Job: close the rear of the drum in which the robot's forearm shaft turns, and hold the shaft's rear bearing and seal.

Datum is the drum's rear face, z into the drum. The drum is aluminium, 156 mm outside, with a 126 H8 bore 22 mm deep and six M5 threads on a 140 mm circle, the first at 30°. The ball bearing is 60 × 85 × 13 and lies at z = 3 to 16, with a 0.5 mm shim behind it. The shaft seal, 60 × 80 × 8, lies at z = −9 to −1. A plastic cable guard, 152 mm across, stands on the cap's rear face at z = −9, on three M4 screws on a 104 mm circle, the first at 90°.

The bearing loads the cap with up to 10 kN radially in a hard stop. The drum holds grease and warms by up to 40 °C. 400 caps a year.

Bearing, seal and drum share one axis, so this is a turned part. I take 6061 and anodise it black.

A spigot of 126 mm, less 0.09 for play, enters the drum by 16 mm and carries the radial load straight into the bore. An O-ring in a groove round it keeps the grease in. Hard-stop pressure under the bearing is 10,000 / (85 × 13) = 9 MPa.

The bearing's bore is 0.06 mm tight. Warming by 40 °C opens it by 85 × 11 × 10⁻⁶ × 40 = 0.04 mm against the steel ring, so it still grips. A shoulder of 73 mm bore backs the shim and separates bearing from seal.

The flange is 152 mm across and 9 mm thick. The M5 heads are sunk 5 mm, flush with the rear face, because the guard's rim passes over them. The guard's M4 threads are 10 mm deep.

The part in FreeCAD (millimetres):

```python
"""J4 bearing cap. z runs into the drum, whose rear face lies at z = 82 here."""

import math
import FreeCAD as App
import Part
from FreeCAD import Vector

LEAD_IN = 0.5
WIDE_SLIP = 0.09
TIGHT = 0.06
SHIM = 0.5
PITCH = {3: 0.5, 4: 0.7, 5: 0.8, 6: 1, 8: 1.25, 10: 1.5, 12: 1.75, 16: 2}
CLEAR = {3: 3.4, 4: 4.5, 5: 5.5, 6: 6.6, 8: 9, 10: 11, 12: 13.5, 16: 18}


def polar(r, angle, at=(0, 0)):
    return at[0] + r * math.cos(math.radians(angle)), at[1] + r * math.sin(math.radians(angle))


def circle_of(count, pcd, start=0, at=(0, 0)):
    return [polar(pcd / 2, start + 360 * k / count, at) for k in range(count)]


def oblong(u0, u1, v0, v1):
    return [(u0, v0), (u1, v0), (u1, v1), (u0, v1)]


def spun(corners, at=(0, 0)):
    """A section (radius, level) revolved about an axis."""
    points = [Vector(at[0] + r, at[1], level) for r, level in corners]
    face = Part.Face(Part.makePolygon(points + points[:1]))
    return face.revolve(Vector(at[0], at[1], 0), Vector(0, 0, 1), 360)


def drilled(top, spots, d, depth):
    return [Part.makeCylinder(d / 2, depth, Vector(x, y, top)) for x, y in spots]


def tapped(top, spots, d, depth):
    r = d / 2
    core, deep = r - PITCH[d] / 2, depth + 2.5 * PITCH[d]
    tip = deep + core * math.tan(math.radians(20))
    section = [(0, 0), (r, 0), (r, depth), (core, depth), (core, deep), (0, tip)]
    return [spun([(u, top + v) for u, v in section], spot) for spot in spots]


def stepped(start, steps, outward):
    """The line (radius, level) along a stepped shaft or bore, with a lead-in on each edge that stands out."""
    line = []
    for k, (d, end) in enumerate(steps):
        for level, other, way in ((start, k - 1, 1), (end, k + 1, -1)):
            drop = outward * (d - steps[other][0]) / 2 if 0 <= other < len(steps) else 1
            edge = [(d / 2 - outward * LEAD_IN, level), (d / 2, level + way * LEAD_IN)][::way]
            line += edge if drop > LEAD_IN + 0.2 and end - start > 2 * LEAD_IN else [(d / 2, level)]
        start = end
    return line


def turn(start, outside, bore, grooves):
    """Revolves a turned piece about z."""
    # (diameter, up to level) in turn
    piece = spun(stepped(start, outside, 1) + stepped(start, bore, -1)[::-1])
    for d, low, high in grooves:
        piece = piece.cut(spun(oblong(d / 2, d, low, high)))
    return piece


GROOVE_WIDE = 2.7
GROOVE_DEEP = 1.6


def ring_groove(d, level):
    return d - 2 * GROOVE_DEEP, level - GROOVE_WIDE / 2, level + GROOVE_WIDE / 2


DRUM_BACK = 82
DRUM_BORE = 126
CAP_SCREWS = circle_of(6, 140, 30)
J4_REAR_BEARING = (60, 85, 13)
J4_REAR_SEAT = 85
CAP_BACK, CAP_RING, GUARD_SCREWS = 73, 89, circle_of(3, 104, 90)

cap = turn(
    CAP_BACK,
    [(152, DRUM_BACK), (DRUM_BORE - WIDE_SLIP, 98)],
    [(80, 81), (73, J4_REAR_SEAT - SHIM), (J4_REAR_BEARING[1] - TIGHT, 98)],
    [ring_groove(DRUM_BORE, CAP_RING)],
)
J4_CAP_CUTS = (
    drilled(CAP_BACK, CAP_SCREWS, 9.5, 5)
    + drilled(CAP_BACK + 5, CAP_SCREWS, CLEAR[5], 4)
    + tapped(CAP_BACK, GUARD_SCREWS, 4, 10)
)
for hole in J4_CAP_CUTS:
    cap = cap.cut(hole)

result = cap
Part.show(result)
```
